Control wires leave a drive through its left side, close to mains terminals at up to 500 V. An earthed barrier must enclose the opening from inside, so that wires and fingers cannot get to the terminals.

Positions: inward from the side's inner face, depth behind the covers' face, height above the case's lower edge.

- Opening: 60 mm round, at depth 52, height 159. The bead of its rubber cap reaches 32 mm from the centre and 3 inward.
- The side, an earthed and painted steel panel, has 4.1 holes at depths 30 and 70, heights 114 and 204.
- The side's front lip ends at depth 2.7 and reaches 18.5 inward.
- The wires arrive along the front of a shelf, whose face is at depth 27, between heights 148 and 241. The shelf ends 20 inward.
- Other parts go in from the front and pass 20 inward.

One per drive, 2,000 drives a year.

The room is shallow: parts pass 20 mm from the side, so the chute stands 18 mm high and leaves 2. It is a channel bent from 1.5 mm galvanised steel after laser cutting. Steel can be earthed through the same four rivets that hold it, but only if they press it on bare metal. The side is painted, so its inner face must be masked under the feet before it is painted.

The channel is 74 mm wide outside and 71 inside, which clears the cap's bead by 3.5 mm at each edge. A fold closes the rear end at depth 88. The front end needs no wall, because the side's own lip covers it with a gap of 2.3 mm.

The wires enter through a notch in the channel's floor, 36 mm wide and open toward the front. The side's lip reaches 18.5 mm inward, past the floor at 18, and leaves only the 2.3 mm gap, so the wires cannot be laid in from the front: they are threaded end first through the notch and the opening. The notch ends at depth 28.5, just behind the shelf's face, so the wires run straight in without a step.

Feet 16 mm wide along both edges carry the rivet holes, outside the channel and clear of the wires.

The part in OpenSCAD (millimetres):

```openscad
// Wire chute. X runs up from the opening's centre at height 159, Y is the depth behind the covers' face,
// and Z runs outward from the channel's floor, 18 inward, to the side's inner face at Z = 18.
// CASE_X, INNER_X and CHUTE_X count from the drive's middle.

$fn = 96;
eps = 0.01;

RIVET_HOLE = 4.1;
SHEET = 1.5;
CASE_X = 230.5;
INNER_X = CASE_X - SHEET;
SIDE_CAP_AT = [52, 159];
// shuts the side opening off from the power terminals
CHUTE_X = -211;
CHUTE_Y = [5, 88];
CHUTE_W = 74;
CHUTE_FOOT = 16;
CHUTE_MOUTH = [152, 188];
WIRE_SHELF_Y = 28.5;

foot = INNER_X + CHUTE_X - SHEET / 2;
wall = CHUTE_W / 2 - SHEET / 2;
middle = SIDE_CAP_AT[1];
toe = CHUTE_W / 2 + CHUTE_FOOT;
limits = [CHUTE_Y[0], CHUTE_Y[1] - 2 * SHEET];

function pair(half) = [-half, half];

// The left normal of the line from a to b.
function normal(a, b) = [a.y - b.y, b.x - a.x] / norm(b - a);

// The left (side = 1) or right (side = -1) edge of a sheet along a line of points, its square bends rounded.
function border(line, t, side) =
    let (last = len(line) - 1)
    [
        line[0] + side * t / 2 * normal(line[0], line[1]),
        for (k = [1 : last - 1])
            let (
                m = normal(line[k - 1], line[k]),
                n = normal(line[k], line[k + 1]),
                turn = cross(m, n),
                r = t * (3 - turn * side) / 2,
                centre = line[k] + turn * 1.5 * t * (m + n)
            )
            for (a = [0 : 360 / $fn : 90])
                centre - turn * r * (m * cos(a) + n * sin(a)),
        line[last] + side * t / 2 * normal(line[last - 1], line[last])
    ];

// A rectangle between limits.
module panel(x0, x1, y0, y1, r) {
    translate([x0 + r, y0 + r])
        offset(r = r)
            square([x1 - x0 - 2 * r, y1 - y0 - 2 * r]);
}

// Places a section drawn along X or Y and extrudes it over start to end.
module across(along, start, end) {
    translate(along == "X" ? [0, end, 0] : [start, 0, 0])
        rotate(along == "X" ? [90, 0, 0] : [90, 0, 90])
            linear_extrude(end - start)
                children();
}

// Sheet t thick along a middle line with square bends of inside radius t.
module bent(along, line, t, start, end) {
    right = border(line, t, -1);
    left = border(line, t, 1);
    across(along, start, end)
        polygon(concat(right, [for (k = [len(left) - 1 : -1 : 0]) left[k]]));
}

// A flange on the +Y side of a plate lying on Z = 0, its outside at `at`.
module flange(at, limits, height, t) {
    middle = at - t / 2;
    bent("Y", [[at - 2.5 * t, t / 2], [middle, t / 2], [middle, height]],
         t, limits[0], limits[1]);
}

module chute() {
    difference() {
        union() {
            bent("X", [[-toe, foot], [-wall, foot], [-wall, SHEET / 2],
                       [wall, SHEET / 2], [wall, foot], [toe, foot]],
                 SHEET, limits[0], limits[1]);
            flange(CHUTE_Y[1], pair(CHUTE_W / 2 - 2 * SHEET), foot, SHEET);
        }

        // mouth
        translate([0, 0, -eps])
            linear_extrude(SHEET + 2 * eps)
                panel(CHUTE_MOUTH[0] - middle, CHUTE_MOUTH[1] - middle, 0, WIRE_SHELF_Y, 4);

        // rivet holes
        for (x = pair((CHUTE_W + CHUTE_FOOT) / 2), y = [30, 70])
            translate([x, y, -eps])
                cylinder(d = RIVET_HOLE, h = foot + SHEET / 2 + 2 * eps);
    }
}

chute();
```
